Design the floor that a survey drone's two battery packs are strapped to. Each pack is 205 x 70 x 82 and weighs 2.7 kg; they lie side by side with 1 between them.

Take x forward from a datum on the centre plane. The packs' middle is at x = 219. In front, a 3 thick bulkhead with its rear face at x = 323 holds the floor by a slot 60.2 wide and 3.2 high. Another 3 thick bulkhead, with its rear face at x = 112, has an opening 156 wide that the floor lies in.

Two straps, 20 wide and 1.2 thick, go round packs and floor at x = 175 and 265. An angle behind the packs is screwed down with two M3 at y = 45 and -45, at x = 103.5, or at x = 68 for longer packs. At 3.8 g the packs press with 201 N. 120 a year.

The tray is a flat plate with holes, so it is laser-cut from 3 mm birch plywood. It is 150 wide and runs 260 back from the nose bulkhead, which leaves room for the angle's rear position. The front corners are drawn in, and a tongue 60 wide enters the slot.

At each strap the edges are notched 21 long and 4.7 deep. The strap then lies against the packs' sides and cannot wander. Four 3.2 holes give the angle its two places.

Six windows of 32 x 42 save mass, at a price. If the packs were limp, 201 N spread over the 208 between bulkheads would give 5.2 N m. Across the 66 of wood beside the middle windows that is about 53 MPa, close to the 65 or so that 3 mm birch plywood bears along its face grain. Across that grain it bears only about 10, so the face grain must run along x, and the cutting drawing must say so. I count on the packs' own stiffness to carry load to the ends; a loading test must confirm it.

CAD program (FreeCAD, mm):

```python
"""Battery tray. The floor of the 260 x 150 x 85 bay"""

import FreeCAD as App
import Part
from FreeCAD import Vector

FIT = 0.1
PLY = 3
NOSE_FRAME_X = 323
BATTERY_BAY = (260, 150, 85)
PACK, PACK_X, STRAP_X, STRAP = (205, 70, 82), 219, (175, 265), (20, 1.2)
STOP_X = (PACK_X - PACK[0] / 2 - 3, 78)
STOP_HOLE = 10
STOP_SCREW_Y = 45


def cutter(x, y, length, width):
    """A box centred on x, y that goes right through the ply"""
    return Part.makeBox(length, width, PLY + 2, Vector(x - length / 2, y - width / 2, -1))


front, half = NOSE_FRAME_X - FIT, BATTERY_BAY[1] / 2
edge = [(front - BATTERY_BAY[0], half), (285, half), (front, 66), (front, 30), (front + PLY + FIT, 30)]
outline = [Vector(x, -y, 0) for x, y in edge] + [Vector(x, y, 0) for x, y in edge[::-1]]
tray = Part.Face(Part.makePolygon(outline + outline[:1])).extrude(Vector(0, 0, PLY))

cuts = []
for x in STRAP_X:
    for y in (half, -half):
        cuts.append(cutter(x, y, STRAP[0] + 1, 2 * (half - PACK[1] - 0.3)))
for x in (138, 220, 298):
    for y in (-35, 35):
        window = cutter(x, y, 32, 42)
        cuts.append(window.makeFillet(8, [e for e in window.Edges if e.BoundBox.ZLength > 1]))
for x in STOP_X:
    for y in (-STOP_SCREW_Y, STOP_SCREW_Y):
        cuts.append(Part.makeCylinder(1.6, PLY + 2, Vector(x - STOP_HOLE, y, -1)))

result = tray.cut(cuts)
Part.show(result)
```
